Each module of a laboratory bench has a folded, polished stainless cover that swings up by 103 degrees. Two arms inside it, one at each end, carry it on pivots. All positions are from the pivot axis, in mm.

- The cover's inner face is level at 8.8 above the axis, from 9 behind to 76 in front. It slopes to 158.5 in front and 3.1 below, drops to 171.8 in front and 93 below, then goes straight down to 108 below.
- The arm turns on an 8 mm barrel, between a nylon washer and disc springs of 16 mm diameter that press with 300 N.
- When shut it rests on a 10 mm rubber pad, 116 in front, whose top is 28.3 below.
- A fixed plate lies under it, with its top 31.3 below; the plate's front edge is 146 in front.
- The cover weighs about 0.6 kg.
- 200 a year.

The arm must fit the inside of a folded cover and be welded and polished with it, so it is the same metal, 304. It is a flat laser-cut blank of 1.9 mm.

The upper and front edges follow the cover's inner face, which locates the arm for welding. The lower edge has a level stretch at 28.3 below the axis that lands on the rubber pad. In front of the fixed plate the arm turns down as a leg about 12 mm wide at its foot. Its inner edge stays 3 mm clear of the plate.

The pivot hole is 8.25 mm, an easy running fit on the barrel. 4.7 mm of metal remains above it and 4.9 mm behind it, and the flat faces around it take the friction washer and springs. The leg ends 122 below the axis, 14 lower than the cover's lip.

CAD program (CadQuery, mm):

```python
"""Cover arm. x runs to the rear and y up; the pivot axis stands at x 176, y 284, not at the origin."""

import cadquery as cq

GAUGE_18 = 1.21
GAUGE_14 = 1.9
SLAB = 12.7
TOP_BOTTOM = 240
TOP_TOP = TOP_BOTTOM + SLAB
TOP_Y = (30, 430)
COVER_PIVOT = (176, 284)
COVER_TOP = 294
COVER = [(185, COVER_TOP - GAUGE_18 / 2), (100, COVER_TOP - GAUGE_18 / 2), (17, 281.4), (3.6, 191), (3.6, 176)]
COVER_LEG_Z = 162
PAD = (10, 3)
PAD_Y = 60
PIVOT = 8


def outline(corners):
    """A flat face through corners (u, v), or (u, v, radius) where one is rounded."""
    points = [c[:2] for c in corners]
    sketch = cq.Sketch().polygon([*points, points[0]])
    for u, v, *radius in corners:
        if radius:
            sketch.reset().vertices(cq.selectors.NearestToPointSelector((u, v, 0))).fillet(radius[0])
    return sketch.reset()


def beside(path, distance, radius):
    """The corners of a line that runs to the left of path; radius is that of path's own bends."""
    points = [cq.Vector(*p) for p in path]
    normals = [cq.Vector(0, 0, 1).cross(b - a).normalized() for a, b in zip(points, points[1:])]
    corners = []
    for point, before, after in zip(points, [normals[0], *normals], [*normals, normals[-1]]):
        moved, turn = point + (before + after) * (distance / (1 + before.dot(after))), before.cross(after).z
        corners.append((moved.x, moved.y, radius - distance * (1 if turn > 0 else -1)) if abs(turn) > 1e-9 else (moved.x, moved.y))
    return corners


inside, rest = beside(COVER, GAUGE_18 / 2, 1.5 * GAUGE_18), TOP_TOP + PAD[1]
corners = [
    *inside[:-1],
    (inside[-1][0], COVER_LEG_Z, 3),
    (16, COVER_LEG_Z, 3),
    (TOP_Y[0] - 3, rest, 3),
    (PAD_Y + 15, rest, 10),
    (COVER[0][0], COVER_PIVOT[1] - 10, 6),
]

result = (
    cq.Workplane("XY")
    .placeSketch(outline(corners))
    .extrude(GAUGE_14)
    .pushPoints([COVER_PIVOT])
    .circle((PIVOT + 0.25) / 2)
    .cutBlind(GAUGE_14)
)
```
